One small fan cools two motors in an exoskeleton's thigh. Guide its air from slots in the rear cover, through both sets of fins and out again, and keep it away from gears and electronics. Heights are from the rail that carries the fan, lengths from the fan's centre.

- Fan: 40 mm square, 10 mm thick, standing at 8 to 18 mm; 38 mm opening; M3 screws at ±16 mm, which may hold this part too. It draws from the cover's side, and its thin lead leaves sideways at rail level.
- Fins: two packs, 40.2 mm wide, 40 mm long and 21 mm high, centred at ±41.5 mm.
- Cover: inner face at 22 mm. Inlet slots lie within ±17 mm, outlet slots from 55 to 72 mm at both ends.
- Sideways room: 28 mm from the centre line.
- Air near 45 °C; 120 a year, spread over four thigh lengths. The places above are for the shortest; each next length moves fins and outlet slots 15 mm further out at both ends, and the duct grows by 30 mm.

Warm air must not slip back into the inlet, so the duct has two jobs: a wall round everything, and a partition over the fan.

The wall encloses 41 × 145 mm, which takes in fan, fins and all the slots. It is 1.2 mm thick and 21.7 mm high, leaving 0.3 mm under the cover. A deck lies on the fan with a 38 mm opening. From its two ends, cross walls rise to the cover and part the inlet from the fins. Air enters between them, goes down through the fan, spreads both ways below the deck and leaves past the fins.

The fan's own four screws pass through the deck, so no others are needed. A 2 mm notch at the foot lets out the lead.

Thin walls on two levels suit sintered PA12. It needs no tool at 120 a year and is not troubled by 45 °C.

CAD program (OpenSCAD, mm):

```openscad
// Air duct. A wall round fins and fan, with a deck that lies on the fan and parts its inlet from the fins.

$fn = 96;
eps = 0.01;

THIGH_SIZES = [376, 406, 436, 466];  // hip axis to knee axis, built to the wearer's measure; the sizes differ in rails, ducts, thigh plates, liners and channels
HIP_Z = THIGH_SIZES[0];
PRINT_GAP = 0.3;
CLEAR_3 = 3.4;
SHEET = 2;
WALL = 2;
THIGH_HALF = 53;
MOTOR_SQUARE = 54;
REDUCER_END = 38;
OUT_SHOULDER = 3;
PINION_Z = [19, 28];
SPUR_FACE = 15;
KNEE_FACE = 140;
HIP_FACE = -(PINION_Z[0] + SPUR_FACE + OUT_SHOULDER);
FIN_LONG = 40;
FIN_ROOM = 41;
FIN_Z = [KNEE_FACE + REDUCER_END + FIN_LONG / 2, HIP_Z + HIP_FACE - REDUCER_END - FIN_LONG / 2];
FAN_T = 10;
FAN_BORE = 38;
FAN_STANDOFF_H = 10;
FAN_HOLES = [for (x = [-16, 16], y = [-16, 16]) [x, y]];
DUCT_WALL = 1.2;
DUCT_LONG = FIN_Z[1] - FIN_Z[0] + FIN_LONG + 22;
DUCT_H = THIGH_HALF - WALL - PRINT_GAP - MOTOR_SQUARE / 2 - SHEET;
DUCT_NOTCH = 2;

FAN_SEAT = FAN_STANDOFF_H - SHEET;  // from the rear rail's face

deck = FAN_SEAT + FAN_T;
between = FIN_Z[1] - FIN_Z[0] - FIN_ROOM;

module duct_wall() {
    linear_extrude(DUCT_H)
        difference() {
            offset(r = DUCT_WALL) square([FIN_ROOM, DUCT_LONG], center = true);
            square([FIN_ROOM, DUCT_LONG], center = true);
        }
}

module fan_deck() {
    width = FIN_ROOM + DUCT_WALL;  // runs into the side walls
    difference() {
        translate([0, 0, deck])
            linear_extrude(DUCT_H - deck)
                square([width, between], center = true);
        translate([0, 0, deck + DUCT_WALL])
            linear_extrude(DUCT_H - deck)
                square([width + 2 * eps, between - 2 * DUCT_WALL], center = true);
    }
}

module bore(places, d) {
    for (p = places)
        translate([p[0], p[1], deck - eps])
            cylinder(d = d, h = DUCT_WALL + 2 * eps);
}

difference() {
    union() {
        duct_wall();
        fan_deck();
    }
    bore([[0, 0]], FAN_BORE);
    bore(FAN_HOLES, CLEAR_3);
    // for the fan's lead
    translate([-FIN_ROOM, -DUCT_NOTCH / 2, -eps])
        cube([FIN_ROOM, DUCT_NOTCH, DUCT_NOTCH + eps]);
}
```
